- The plate that carries the tool of a 100 kg robot. It hangs under two side bars and turns against them by up to 47 degrees each way.
- Datum: tool axis; the tool face is z = 0, and the bars' undersides are at z = 20.
- Tool: ISO 9409-1-125-6-M10 pattern, with an 80 H7 centring and a 10 H7 pin on the 125 circle.
- Pivot pins at x = ±100, y = 0: body 32.06, to be pressed in, with a head of 42 x 5 that must not stand out of the tool face.
- A tie bar swings behind it and comes within 91 of the line through the pivots at 47 degrees, where the side bars' bumpers meet. A hard stop can squeeze these to half, at 56.4 degrees, and the tie then comes within 70.2.
- Load: 100 kg, and up to 220 Nm of tilt.
- 20 a year.

With 20 mm under the bars I choose an 18 mm plate, which turns with 2 mm of air. At 20 a year it is milled from 6061-T6; one face is skimmed, then the tool face and both pivot holes are cut in one set-up, so they stay square to each other.

The weakest section runs through the 80 mm centring. Even if the whole 220 Nm and the load's 49 Nm met there, the stress would be about 72 MPa, well below the alloy's yield. The tilt reverses, so fatigue counts too: the two pivots share it, so about half of it, or 29 MPa, passes on each side of the centring. Even doubled at a hole's edge that is 58 MPa, against the 95 MPa or so that the alloy bears for 500 million cycles.

The plate is 270 x 160 mm but sits 10 mm off centre: its rear edge is 70 mm from the pivots and clears the tie by 21 mm at 47 degrees, but by only 0.2 mm when the bumpers are squeezed to half.

The pivot heads lie in recesses 54 mm wide and 5 deep. Tilt bends the plate both ways at those corners, so they get a radius of 3 mm, and the width keeps that radius clear of the 42 mm head. The side bars sweep 2 mm above the tool's six M10 threads; if these went right through, a screw that reaches in more than 20 mm would jam the turn. So they are blind: 12 mm of thread in flat-bottomed holes 15 deep, which leave 3 mm of floor. Some 300 mm² of thread in shear at 207 MPa bear 62 kN, twice the 30 kN or so of a tightened 8.8 screw. The tool's screws may reach in 12 mm at most; a longer one stops at the thread's end, and its head stands off the tool.

The model, in build123d:

```python
"""Cross member. The tool face is z = 0."""

import math
from build123d import *

PITCH = {10: 1.5}  # ISO 261 coarse threads
LEAD_IN = 0.5
DOWEL_ROOM = 1.5
REAM_ROOM = 0.5
PIVOT_X = 100
CROSS_L = 270
CROSS_W = 160
CROSS_T = 18
CROSS_R = 5
CROSS_Y = -10  # its rear edge leaves room for the tie
TOOL_PILOT_D, TOOL_CIRCLE, TOOL_DOWEL_D = 80, 125, 10  # ISO 9409-1-125-6-M10
TOOL_THREAD = 12  # blind and flat-bottomed, so that no screw reaches the side bars
PIVOT_HEAD_H = 5
PIVOT_HOLE_D = 32
PIVOT_RECESS_D, PIVOT_RECESS_R = 54, 3  # the pivot's tilt bends the cross member both ways here, so the corner is round and clear of the pin's head


def at(points, outward):
    """Places for holes in a face that looks outward."""
    return Locations(*[Plane(origin=point, z_dir=outward).location for point in points])


def tapped(size, depth, fine=None):
    pitch = fine or PITCH[size]
    Hole(size / 2, depth)
    Hole(round(size - pitch, 1) / 2, depth + 2 * pitch)


def bored(d, depth):
    """A seat with its lead-in."""
    Hole(d / 2, depth)
    Cone(d / 2, d / 2 + LEAD_IN, LEAD_IN, align=HANGING, mode=Mode.SUBTRACT)


def reamed(d, depth):
    bored(d, depth + REAM_ROOM)
    Hole(d / 2 - 0.1, depth + DOWEL_ROOM)


def circle_of(d, count, start=45):
    return [(d / 2 * math.cos(a), d / 2 * math.sin(a)) for a in (math.radians(start + 360 * i / count) for i in range(count))]


DOWN = (0, 0, -1)
HANGING = (Align.CENTER, Align.CENTER, Align.MAX)
TOOL_SCREWS, TOOL_DOWEL = circle_of(TOOL_CIRCLE, 6, 0), circle_of(TOOL_CIRCLE, 1, 270)
PIVOTS = [(PIVOT_X, 0), (-PIVOT_X, 0)]

with BuildPart() as member:
    with BuildSketch():
        with Locations((0, CROSS_Y)):
            RectangleRounded(CROSS_L, CROSS_W, CROSS_R)
    extrude(amount=CROSS_T)
    with at([(0, 0)], DOWN):
        bored(TOOL_PILOT_D, CROSS_T)
    with at(TOOL_SCREWS, DOWN):
        tapped(10, TOOL_THREAD)
    with at(TOOL_DOWEL, DOWN):
        reamed(TOOL_DOWEL_D, TOOL_DOWEL_D)
    with at(PIVOTS, DOWN):
        Hole(PIVOT_RECESS_D / 2, PIVOT_HEAD_H)
    fillet(member.edges(Select.LAST).filter_by(GeomType.CIRCLE).group_by(Axis.Z)[-1], PIVOT_RECESS_R)
    with at([(x, y, PIVOT_HEAD_H) for x, y in PIVOTS], DOWN):
        bored(PIVOT_HOLE_D, CROSS_T)

result = member.part
```
